A seabed lander's foam walls are held down by a rectangular frame on top of them, and this is one of its two shorter sides. It meets side rails of 40 mm square section at right angles, with the corner points of the centre lines 1,280 mm apart. Measured from one corner point, four upright M24 glass-fibre rods pass through it at 265, 515, 765 and 1,015 mm, each pulling down on it with about 170 N from a nut on top. Two brace feet, 10 mm thick, lie on its inner face; M6 x 50 screws hold them from outside at 192, 288, 992 and 1,088 mm, each inside a 10 mm sleeve that keeps the rail from being crushed. It spends a year in seawater at 50 MPa. Four are needed a year.

The rods load the rail lightly, so what matters is a square frame, low weight in water and no trapped air. I use 40 mm square aluminium tube with a 3 mm wall. It matches the side rails, and 45 degree mitres give a weld all round each corner. The tube is sawn and then drilled in a jig.

The rod holes are 24.5 mm, through top and bottom, which leaves 6 mm of flat on each side for the nut. The screw holes are 6.6 mm through both side walls. On the outside they are opened to 10.2 mm, so that each sleeve slips in and stands on the inside of the far wall. The screw then squeezes the sleeve and one wall, not the hollow tube.

The welded corners close the ends. Water gets in round the rods and through one more 6.6 mm hole, through the top and bottom walls at 1,145 mm, where it is just past the end of the foam. The air leaves through the top of this hole. The nuts cover the rod holes on top, so with a hole at mid-height in the side walls about 14 mm of air would stay under the top wall, over half a litre.

The part in CadQuery (millimetres):

```python
"""Top end rail."""

import cadquery as cq

CORNERS = [(1, 1), (-1, 1), (-1, -1), (1, -1)]

CLEAR = {3: 3.4, 5: 5.5, 6: 6.6, 8: 9, 10: 11}
BAR_CORNER = 3  # the largest corner radius of square tube and bar
STACK_PITCH = 500
LOW_WALL_X = 640
ROD_HOLE = 24.5
ROD_PITCH = STACK_PITCH / 2
LOW_RODS = [(k - 2.5) * ROD_PITCH for k in range(6)]
HIGH_RODS = LOW_RODS[1:5]
RAIL, RAIL_WALL = 40, 3
BRACE_X = 400
BRACE_SCREW = 48
RAIL_VENT_X = 505  # just past the end of the foam; the vent runs upright, to let out the air under the top wall
BRACE_SCREW_X = [LOW_WALL_X + a * BRACE_X + b * BRACE_SCREW for a, b in CORNERS]
CRUSH_SLEEVE = 10  # carries a brace screw's pull through the rail
LENGTH = 2 * LOW_WALL_X

# square tube along x
tube = (
    cq.Workplane("YZ", origin=(-RAIL, 0, 0))
    .rect(RAIL, RAIL)
    .extrude(LENGTH + 2 * RAIL)
    .edges("|X")
    .fillet(min(RAIL_WALL / 2, BAR_CORNER))
)
bore = (
    cq.Workplane("YZ", origin=(-RAIL, 0, 0))
    .rect(RAIL - 2 * RAIL_WALL, RAIL - 2 * RAIL_WALL)
    .extrude(LENGTH + 2 * RAIL)
)

# both ends mitred at 45 degrees, the long side at -y
mitres = (
    cq.Workplane("XY")
    .polyline([(-RAIL, -RAIL), (LENGTH + RAIL, -RAIL), (LENGTH - RAIL, RAIL), (RAIL, RAIL)])
    .close()
    .extrude(RAIL, both=True)
)

# holes through both walls
rod_holes = (
    cq.Workplane("XY")
    .pushPoints([(LOW_WALL_X + x, 0) for x in HIGH_RODS])
    .circle(ROD_HOLE / 2)
    .extrude(RAIL, both=True)
)
vent = cq.Workplane("XY").center(LOW_WALL_X + RAIL_VENT_X, 0).circle(CLEAR[6] / 2).extrude(RAIL, both=True)
screw_holes = (
    cq.Workplane("XZ")
    .pushPoints([(x, 0) for x in BRACE_SCREW_X])
    .circle(CLEAR[6] / 2)
    .extrude(RAIL, both=True)
)

# crush sleeves enter through the -y wall only
sleeve_holes = (
    cq.Workplane("XZ", origin=(0, -RAIL / 2, 0))
    .pushPoints([(x, 0) for x in BRACE_SCREW_X])
    .circle((CRUSH_SLEEVE + 0.2) / 2)
    .extrude(-(RAIL_WALL + 1))
)

result = (
    tube.cut(bore)
    .intersect(mitres)
    .cut(rod_holes)
    .cut(vent)
    .cut(screw_holes)
    .cut(sleeve_holes)
)
```
